We need 50 floors a year to close the underside of a robot's side pod against spray, grit and stones. Taking heights from the ground, distances fore and aft from the pod's middle, and those across from midway between its two frames, positive away from the robot, the frames stand 162 mm apart and carry sealing ledges that lie flat at 258 mm out to 134 mm fore and aft, then rise at 60° to upright tie faces at 211 mm, which span 397 to 422 mm; the pod's skin hangs outside those faces down to 395 mm and shares their M5 screws, at 410 mm up and −62.5, 2.5 and 67.5 mm across. Further M5 threads lie under the flat at ±90 mm, at −65, 0 and 65 mm across, and M4 threads follow the ledges 76 mm either side: at 40 and 118 mm on the flat, and 40, 83 and 126 mm up each slope.

One folded sheet does it all: a flat bottom, two slopes, and two ends turned up behind the skin. The skin overlaps them on the outside, so water runs down past the joint, and one row of screws holds both sheets to each tie.

The sheet is 2 mm 5052-H32, which takes a 3 mm inside bend without cracking. It is 161.6 mm wide, so it goes up between the frames with 0.2 mm a side, and is bedded in sealant against the ledges. Thirty-two screws keep it pressed home.

Four bends add up their errors, so the holes are generous: 6 mm for M5 and 5 mm for M4. Laser and brake need no tooling of their own.

Hands meet the cut edges when the floor is fitted; after that they lie between the frames and behind the skin. The piece is too large to tumble, so its edges are broken by 0.3 mm with a brush while it is still flat. Then it is folded and powder coated.

The part in build123d (millimetres):

```python
"""Pod floor."""

import math
from build123d import *

SKIN_HOLE = 6  # for M5 in folded sheet, with room for the bends' scatter
SKIN = 2
BEND_R = 3
EDGE_BREAK = 0.3  # on the cut edges that a hand meets
POD_Y = 215
POD_TOP = 585
POD_SEAM = 395
POD_FLOOR = 256
POD = [(-POD_Y, POD_SEAM), (-POD_Y, 500), (-145, POD_TOP), (145, POD_TOP), (POD_Y, 500), (POD_Y, POD_SEAM), (135, POD_FLOOR), (-135, POD_FLOOR)]
POD_IN, INNER_T, FORK, OUTER_T, POD_LIP = 288, 20, 162, 30, 5
OUTER_X = POD_IN + INNER_T + FORK
POD_OUT = OUTER_X + OUTER_T
POD_WIDTH = POD_OUT - POD_LIP - POD_IN
POD_X = POD_IN + POD_WIDTH / 2
TIE_W = 25
TIE_T = 16
TIE_HOLES = (-65, 0, 65)
SEAM_TIE, FLOOR_TIE = (POD_Y - 2 * SKIN - TIE_T / 2, POD_SEAM + 15), (90, POD_FLOOR + SKIN + TIE_T / 2)
LEDGE = 10
LEDGE_SCREWS = {5: [34, 77, 120], 6: [17]}
FLOOR_SCREW = 40
FLIP = Rot(180, 0, 0)


def heading(a, b):
    length = math.dist(a, b)
    return (b[0] - a[0]) / length, (b[1] - a[1]) / length


def inset(points, by, closed=True):
    """A clockwise outline moved inward, by one distance or by one for each side."""
    sides = list(zip(points, points[1:] + points[:1] if closed else points[1:]))
    lines = []
    for (a, b), d in zip(sides, by if isinstance(by, list) else [by] * len(sides)):
        u, v = heading(a, b)
        lines.append(((a[0] + v * d, a[1] - u * d), (b[0] + v * d, b[1] - u * d), (u, v)))
    corners = []
    for (p, _, (u, v)), (q, _, (s, t)) in zip(lines[-1:] + lines[:-1], lines) if closed else zip(lines, lines[1:]):
        k = ((q[0] - p[0]) * t - (q[1] - p[1]) * s) / (u * t - v * s)
        corners.append((p[0] + k * u, p[1] + k * v))
    return corners if closed else [lines[0][0], *corners, lines[-1][1]]


def lapped(points, top):
    """A floor's profile, its ends turned up to this height behind the skin above it."""
    ends = []
    for p, q in (points[:2], points[:-3:-1]):
        u, v = heading(p, q)
        ends.append((p[0] + math.copysign(SKIN, u), p[1] + SKIN * v / abs(u)))
    return [(ends[0][0], top), ends[0], *points[1:-1], ends[1], (ends[1][0], top)]


def stations(outline, table, inward=0):
    """Points along the sides of a clockwise outline, each with its outward normal."""
    found = []
    for side, distances in table.items():
        a = outline[side]
        u, v = heading(a, outline[(side + 1) % len(outline)])
        found += [((a[0] + u * d + v * inward, a[1] + v * d - u * inward), (-v, u)) for d in distances]
    return found


def site(point, normal):
    """Where a screw's head bears, or a hole begins; the normal points out of the work."""
    return Location(Plane(origin=point, z_dir=normal))


def from_below(points, z):
    return [Pos(x, y, z) * FLIP for x, y in points]


def on_skin(found, xs):
    return [site((x, *p), (0, *n)) for p, n in found for x in xs]


def folded(points, thickness):
    """The section of a bent sheet whose outer face runs clockwise through the points."""
    inner = inset(points, thickness, closed=False)
    with BuildSketch(Plane.YZ) as sketch:
        with BuildLine():
            FilletPolyline(*points, radius=BEND_R + thickness)
            FilletPolyline(*inner, radius=BEND_R)
            Line(points[0], inner[0])
            Line(points[-1], inner[-1])
        make_face()
    return sketch.sketch


def holes(diameter, depth, sites):
    with Locations(*sites):
        Cylinder(diameter / 2, depth, align=(Align.CENTER, Align.CENTER, Align.MAX), mode=Mode.SUBTRACT)


POD_BELLY = lapped(POD[5:] + POD[:1], SEAM_TIE[1] + TIE_W / 2)
TIE_X = POD_IN + INNER_T + FORK / 2
TIE_SITES = [site((x, e * POD_Y, SEAM_TIE[1]), (0, e, 0)) for x in TIE_HOLES for e in (-1, 1)]
LAP_SITES = [Pos(POD_X - TIE_X, 0, 0) * p * Pos(0, 0, -SKIN) for p in TIE_SITES]
FLOOR_SITES = from_below([(x, e * FLOOR_TIE[0]) for x in TIE_HOLES for e in (-1, 1)], POD_FLOOR)
LEDGE_STATIONS = [((e * y, z), (e * u, v)) for (y, z), (u, v) in stations(POD, LEDGE_SCREWS) + [((FLOOR_SCREW, POD_FLOOR), (0, -1))] for e in (1, -1)]
LEDGE_SITES = on_skin(LEDGE_STATIONS, ((LEDGE - FORK) / 2, (FORK - LEDGE) / 2))


def pod_floor_blank():
    with BuildPart() as part:
        extrude(folded(POD_BELLY, SKIN), FORK / 2 - 0.2, both=True)
        holes(SKIN_HOLE, SKIN, FLOOR_SITES + LAP_SITES)
        holes(SKIN_HOLE - 1, SKIN, LEDGE_SITES)
    return part.part


blank = pod_floor_blank()

across = lambda edge: abs(edge.length - SKIN) < 0.001
with BuildPart() as part:
    add(blank)
    cut = [face for face in part.faces().filter_by(GeomType.PLANE) if any(map(across, face.outer_wire().edges()))]
    chamfer([edge for face in cut for edge in face.edges() if not across(edge)], EDGE_BREAK)

result = part.part
```
